A flat side wall of 3 mm stainless sheet, 730 mm wide over its corners and 880 mm high, closes a bulk-material housing. Flanges at its top and bottom stand out 41 mm. When an outlet blocks, wet aggregate leans on the wall from inside, and two level stiffeners outside must hold it, centred 197 and 683 mm above the bottom. The lower one takes the most, about 2.5 N per mm of its length. They live in damp dust; we need 120 a year.

A 130 mm strip of the bare wall has a second moment of only 130 × 3³ / 12 = 292 mm⁴. It needs depth, not thickness.

I fold a channel from 3 mm 304, the wall's own metal, so that it welds without trouble and needs no paint. It is 130 mm high and 41 mm deep, with its open side to the wall. Once welded on, wall and channel make a closed box of about 355,000 mm⁴.

Over 730 mm the load bends it with 2.5 × 730² / 8 = 167 N m. At 22 mm from the middle of the box that is about 10 MPa.

The depth brings its back level with the flanges. The length is the full 730 mm, so each end reaches a corner of the housing, where the wall is stiff. Laser cutting and two folds make it, and both pieces are the same.

The part in CadQuery (millimetres):

```python
"""Channel."""

import cadquery as cq

WIDTH = 730
T = 3
BEND_R = 3
CHANNEL = (130, 41)


def block(height, depth, r):
    """Block from x = 0 to depth, with its two long edges at the far side rounded."""
    return (
        cq.Workplane("XY")
        .box(depth, WIDTH, height, centered=(False, True, True))
        .edges("|Y and >X")
        .fillet(r)
    )


def channel(height, depth):
    return block(height, depth, BEND_R + T).cut(block(height - 2 * T, depth - T, BEND_R))


result = channel(*CHANNEL)
```
